- Leads cutting fume out of the back of a laser machine.
- Start: the flat rear wall of a hollow steel beam, 6 thick, with a 190 opening. This wall is the datum.
- On the way it crosses a bay with live switchgear, which conductive dust must not reach.
- Exit: a sheet panel with a 206 hole, its outer face 880 from the datum.
- Outside, the shop's extraction hose slips over a 200 spigot and is held by a hose clip. Hose and clip may hang on it with 100 N.
- One per machine, 400 a year.

Dust in the switchgear is the real risk here, so there is no open joint inside the bay. Steel pipe isn't stocked in 200 x 3 (the nearest outsides are 193.7 and 219.1 mm), so a blank of 619 x 930 mm in 3 mm S235 sheet is rolled to a pipe. Its lengthwise seam is welded tight from end to end, and ground flush outside over the last 50 mm, where the hose sits. The pipe is then welded all round to the beam. Its outside is the 200 mm that the hose needs, so it serves as spigot too and no adapter is bought.

It ends 50 mm beyond the panel, which leaves room for hose and clip. In the panel's hole it has 3 mm of play all round, so the cover can come off without touching it.

The wall is 3 mm. The pipe weighs 13.6 kg and hangs from its weld. With 100 N of hose at the end, the moment is 155 N m and the stress about 2 N/mm².

The part in FreeCAD (millimetres):

```python
"""Exhaust pipe, drawn upright: z = 0 is the beam's rear wall, and z points out of the machine."""

import FreeCAD as App
import Part
from FreeCAD import Vector

PLATE = 3
LENGTH = 4650
LEG_Y = (330, 1990, 3650, 4535)
CROSS_W = 100
REAR_CROSS_W = 150
REAR_CROSS_BACK = LEG_Y[2] - CROSS_W / 2 + REAR_CROSS_W
EXHAUST_D = 200

EXHAUST_L = LENGTH + 30 - REAR_CROSS_BACK
inner = EXHAUST_D - 2 * PLATE
outer = EXHAUST_D
high = EXHAUST_L

ring = Part.makeCylinder(outer / 2, high).cut(Part.makeCylinder(inner / 2, high))

result = ring
Part.show(result)
```
